- Fixed upright axle for the filter turret of a microscope illuminator. The turret must turn without play in its bearings and lift off by hand for service.
- Height 0 is the seat on the cast body. The seat has a 10 mm bore, 5.5 mm deep; an M5 countersunk screw comes up through it and reaches 3.5 mm above the seat.
- Two 688 ball bearings (8 x 16 x 5 mm) sit in the turret, from 29.5 to 34.5 and from 38.5 to 43.5.
- Above them: a wave spring, 1.5 mm high when it gives 40 N, then an M6 washer 1.6 mm thick and an M6 lock nut 7 mm high. The balls may feel the spring only, however tight the nut.
- A set screw carrying up to 30 N of the viewing head stands on the top end, at height 55.
- A finger pushes the turret sideways with up to 5 N at height 40.
- Filter cubes pass 14 mm from the axis.
- 500 a year.

All the working faces are round and share one axis, so this is a turned part. I use 303 stainless steel, which machines well and needs no coating on the bearing fit.

A 9.98 mm spigot centres the spindle in the body. An 18 mm foot, 3 mm thick, squares it on the seat and clears the cubes by 5 mm. The M5 screw finds 8.5 mm of thread.

The post is 10.4 mm across and ends at 29.5 in a step that carries the lower inner ring. Under 5 N at the wheel, the stress at its root, around the screw's hole, is 5 x 37 / 104 = 1.8 MPa.

The journal is 7.99 mm, a slip fit, so the turret lifts off by hand. It ends in a shoulder at 45, exactly 1.5 mm above the upper bearing. The nut clamps the washer there, and the spring keeps its 40 N. The thread runs on to the flat top, 1.4 mm above the nut, so the set screw stands on the spindle and not on the nut.

CAD program (FreeCAD, mm):

```python
"""Spindle. The seat on the body, height 0 in the brief, is at z = 17.5 here."""

import FreeCAD as App
import Part
from FreeCAD import Vector

POST_Z = 17.5
RAIL_Z = 47
BEARING = (8, 16, 5)
BEARING_TOP = 61
BEARING_LEAD = 0.4
WAVE = (8.2, 10.6, 1.5)
POST_D, FOOT_D, SPIGOT_D, SPIGOT_H, SPINDLE_TOP = 10.4, 18, 10, 5, 72.5
BEARING_FIT = 0.01
PITCH = {2: 0.4, 2.5: 0.45, 3: 0.5, 4: 0.7, 5: 0.8, 6: 1}


def tapped(body, z, d, depth):
    """Threads, with the tap drill three pitches deeper."""
    bottom = Vector(0, 0, z)
    thread = Part.makeCylinder(d / 2, depth, bottom)
    drill = Part.makeCylinder((d - PITCH[d]) / 2, depth + 3 * PITCH[d], bottom)
    return body.cut(thread).cut(drill)


def turned(profile):
    """Revolves a profile of radii and heights about z."""
    points = [Vector(r, 0, z) for r, z in profile]
    face = Part.Face(Part.makePolygon(points + points[:1]))
    return face.revolve(Vector(0, 0, 0), Vector(0, 0, 1), 360)


JOURNAL_R, SHOULDER_Z = (BEARING[0] - BEARING_FIT) / 2, BEARING_TOP + WAVE[2]
SPINDLE = [(0, SPINDLE_TOP), (2.4, SPINDLE_TOP), (3, SPINDLE_TOP - 0.6), (3, SHOULDER_Z + 1.7), (2.3, SHOULDER_Z + 1), (2.3, SHOULDER_Z), (JOURNAL_R - 0.2, SHOULDER_Z),
           (JOURNAL_R, SHOULDER_Z - BEARING_LEAD), (JOURNAL_R, RAIL_Z), (POST_D / 2, RAIL_Z), (POST_D / 2, POST_Z + 3), (FOOT_D / 2, POST_Z + 3), (FOOT_D / 2, POST_Z),
           (SPIGOT_D / 2 - 0.01, POST_Z), (SPIGOT_D / 2 - 0.01, POST_Z - SPIGOT_H + 0.4), (SPIGOT_D / 2 - 0.41, POST_Z - SPIGOT_H), (0, POST_Z - SPIGOT_H)]

result = tapped(turned(SPINDLE), POST_Z - SPIGOT_H, 5, 10)
Part.show(result)
```
